- Brings the earth connection of a screen, buried in a cast epoxy bushing, out to a bolt on the bushing's flange.
- Datum: the flange's underside and the bushing's axis. The flange is 128 mm across and 27 mm thick. The terminal stands upright in it, 55.5 mm from the axis.
- A gasket groove, 99 to 114 mm in diameter and 3.2 mm deep, runs in the underside just below it. Keep 1.5 mm of epoxy between.
- A well, 94 mm across at its mouth, lies inside it. Keep 3 mm of epoxy to the well and to the flange's side, whose top edge is rounded by 2 mm.
- A 3 mm brass wire arrives radially at 8 mm height, ends on the terminal's axis and is soldered.
- A copper strap lies on top at 30 mm, held by an M6 bolt that reaches 7.4 mm in.
- Tightening torque: 3 N m, which the epoxy must hold.
- Rain on the exposed end. 900 a year.

The terminal has to take solder at one end and an M6 bolt at the other, and its top stays in the rain. Brass does all three, and C360 turns and taps easily.

It is a plain 10 mm rod, 25 mm long. That leaves 2 mm of wall round the M6 thread and 3.5 mm of epoxy on either side, below the flange's rounded edge. It starts at 5 mm, 1.8 mm above the gasket groove, and ends at 30 mm, so the strap clamps on metal 3 mm proud of the epoxy.

The thread is 10 mm deep for a bolt that enters 7.4 mm, so the bolt can't bottom before the strap is tight. More than 6 mm of solid brass remains between the drill's point and the 3.1 mm cross hole for the wire, so no resin can reach the thread from inside.

The bond holds the torque: 3,000 N mm / (π × 10 × 22 × 5 mm³) is 0.9 MPa on the buried surface.

The part in CadQuery (millimetres):

```python
"""Screen terminal. Heights are from the flange's underside; x and y are from the terminal's own axis, 55.5 mm out from the bushing's along x."""

import math
import cadquery as cq

COARSE = {4: 0.7, 6: 1, 10: 1.5, 12: 1.75, 16: 2}
TAP_DRILL = {4: 3.3, 6: 5, 10: 8.5, 12: 10.2, 16: 14}
DRILL_POINT, RUN_OUT = 140, 3  # degrees; pitches by which a blind hole is drilled past its thread
SCREEN_LEAD_HOLE = 3.1
SCREEN_LEAD_Z = 8
SCREEN_TERMINAL = (10, 5, 30)
SCREEN_THREAD_L = 10
SCREEN_THREAD = (6, SCREEN_TERMINAL[2], SCREEN_TERMINAL[2] - SCREEN_THREAD_L)


def turned(d, start, end, chamfer=0.5):
    """A round piece with a chamfer at each end."""
    return (
        cq.Workplane("XY", origin=(0, 0, start))
        .circle(d / 2)
        .extrude(end - start)
        .faces("<Z or >Z")
        .edges()
        .chamfer(chamfer)
    )


def tapped_hole(d, mouth, floor):
    """The room of a blind thread down along z, with the run-out and the drill's point."""
    drill = TAP_DRILL[d]
    drilled = floor - RUN_OUT * COARSE[d]
    tip = drilled - drill / 2 / math.tan(math.radians(DRILL_POINT / 2))
    return (
        cq.Workplane("XZ")
        .polyline([
            (0, mouth),
            (d / 2, mouth),
            (d / 2, floor),
            (drill / 2, floor),
            (drill / 2, drilled),
            (0, tip),
        ])
        .close()
        .revolve(360, (0, 0), (0, 1))
    )


lead_hole = (
    cq.Workplane("YZ")
    .center(0, SCREEN_LEAD_Z)
    .circle(SCREEN_LEAD_HOLE / 2)
    .extrude(SCREEN_TERMINAL[0], both=True)
)

result = turned(*SCREEN_TERMINAL).cut(tapped_hole(*SCREEN_THREAD)).cut(lead_hole)
```
